A hand-set arm carries a 50 g electrode and needs two of these links, 40 a year. Datum: lower axis, mid-width, x right. The upper axis is parallel, 102 mm away.

Lower hinge: the neighbour's round leaves, 10 mm across, fill x −15.1 to −11.4, −6 to 6 and 12.2 to 15.5. An M3 bolt comes from the right, with a 9 mm washer pressing on x 20 with up to 220 N. Its lock nut, 5.5 across flats, ends at x 11.4 against a steel shoe 0.8 thick. The shoe's tail, 5.8 wide, reaches 20 mm up the link. Nut and shoe must turn with the link, yet slide along the bolt.

Upper hinge: the next piece has fingers at x 6.4 to 11 and 15.5 to 20 on both sides, and its own shoe at 11.4 to 12.2.

The upper hinge folds 100 degrees each way and must stop there. Hands may push the far end with 50 N at a stop. Splashes occur.

I print the link flat in PETG, 40 wide and 10 thick, so that bending runs along the layers and not across them.

The lower end has four fingers, 4.5 to 4.6 mm wide, with 0.4 mm of play beside every leaf that isn't braked. A 5.6 mm hexagonal pocket goes right through the inner right finger: the nut can slide in it but not turn. It leaves 1.8 mm of wall at its corners. Next to it, a keyway 6 mm wide and 1.6 thick takes the shoe's tail, with room to follow wear.

The upper end has three knuckles. Its right one is 3.3 mm thick, to fill the space between shoe and finger.

At both ends the solid bar begins 6 mm from the axis. With a half thickness of 5 mm, two such bars meet at 100 degrees, which makes the stop. They meet along an edge, so the 50 N push is still to be tested. Both bores are drilled to 3.2 mm after printing.

CAD program (build123d, mm):

```python
"""Link."""

import math
from build123d import *

UP = (Align.CENTER, Align.CENTER, Align.MIN)
LEAD_IN = 0.4  # chamfer at the bores and at the tips of the leaves
ARM_W = 40
ARM_T = 10
LINK_L = 102
ROOT = 6  # from a hinge's axis to the roots of its fingers, which are its stops
KNUCKLES, LEAF_GAP = [(0, 6), (11.4, 15.1)], 0.4  # of the upper end, each side of the middle; BRAKE replaces the right outer one
FINGERS = [(KNUCKLES[0][1] + LEAF_GAP, KNUCKLES[1][0] - LEAF_GAP), (KNUCKLES[1][1] + LEAF_GAP, ARM_W / 2)]  # of the lower end, each side of the middle
SHOE_T = 0.8
TAIL_L = 20
KEYWAY_W = 6
SHOE_X = KNUCKLES[1][0]
BRAKE = (SHOE_X + SHOE_T, FINGERS[1][0])
HINGE_BORE = 3.2
HEX_POCKET = 5.6


def along_x(x):
    """On a hinge's axis, with z pointing to the right."""
    return Location((x, 0, 0), (0, 90, 0))


def make_leaf_room(gaps, way):
    """What a hinge end loses: the slots between its leaves, the bore, and the lead-ins of both. Its tip points to way * z."""
    r, bore = ARM_T / 2, HINGE_BORE / 2
    with BuildPart() as room:
        Cylinder(bore, ARM_W, rotation=(0, 90, 0))
        for x0, x1 in gaps:
            with Locations(((x0 + x1) / 2, 0, 0)):
                Box(x1 - x0, ARM_T + 2, 2 * ROOT)
            with BuildSketch():  # the bolt comes from the right
                Polygon((x0 - LEAD_IN, 0), (x0, 0), (x0, bore + LEAD_IN), (x0 - LEAD_IN, bore), align=None)
            revolve(axis=Axis.X)
            with BuildSketch(Plane.XY.rotated((140 - way * 90, 0, 0))):
                Polygon((x0, r - LEAD_IN), (x1, r - LEAD_IN), (x1 + 1, r + 1 - LEAD_IN), (x0 - 1, r + 1 - LEAD_IN), align=None)
            revolve(axis=Axis.X, revolution_arc=80)
    return room.part


def both_sides(spans):
    return [*spans, *[(-x1, -x0) for x0, x1 in spans]]


FORK_SLOTS = [(-FINGERS[0][0], FINGERS[0][0]), *both_sides([(FINGERS[0][1], FINGERS[1][0])])]
KNUCKLE_SLOTS = [(-ARM_W / 2 - 1, -KNUCKLES[1][1]), (-KNUCKLES[1][0], -KNUCKLES[0][1]), (KNUCKLES[0][1], BRAKE[0]), (BRAKE[1], ARM_W / 2 + 1)]


def make_bar(length, ends):
    """The flat bar of the link, along z, with round hinge ends at (z, way); +y is the side on the printer's bed."""
    r = ARM_T / 2
    with BuildPart() as bar:
        with BuildSketch(Plane.YZ):
            Rectangle(ARM_T, length, align=(Align.CENTER, Align.MIN))
            for z, way in ends:
                with Locations((0, z)):
                    Circle(r)
                # the round leaves the bed at 45 degrees
                Polygon((0, z), (r, z), (r, z + way * r * math.tan(math.pi / 8)), (r * math.sqrt(0.5), z + way * r * math.sqrt(0.5)), align=None)
        extrude(amount=ARM_W / 2, both=True)
        add(make_leaf_room(FORK_SLOTS, -1), mode=Mode.SUBTRACT)
        with Locations(along_x(ARM_W / 2)):
            CounterSinkHole(HINGE_BORE / 2, HINGE_BORE / 2 + LEAD_IN, 1, 90)
        with BuildSketch(Plane.YZ.offset(FINGERS[0][0])):  # pocket right through one finger, in which the nut slides but can't turn
            RegularPolygon(HEX_POCKET / 2, 6, major_radius=False, rotation=30)
        extrude(amount=FINGERS[0][1] - FINGERS[0][0], mode=Mode.SUBTRACT)
        with Locations((SHOE_X + SHOE_T / 2, 0, ROOT)):  # keyway for the shoe's tail, with room along the bolt to follow wear
            Box(SHOE_T + 2 * LEAF_GAP, KEYWAY_W, TAIL_L + LEAF_GAP - ROOT, align=UP, mode=Mode.SUBTRACT)
    return bar.part


with BuildPart() as link:
    add(make_bar(LINK_L, [(0, -1), (LINK_L, 1)]))
    with Locations((0, 0, LINK_L)):
        add(make_leaf_room(KNUCKLE_SLOTS, 1), mode=Mode.SUBTRACT)

result = link.part
```
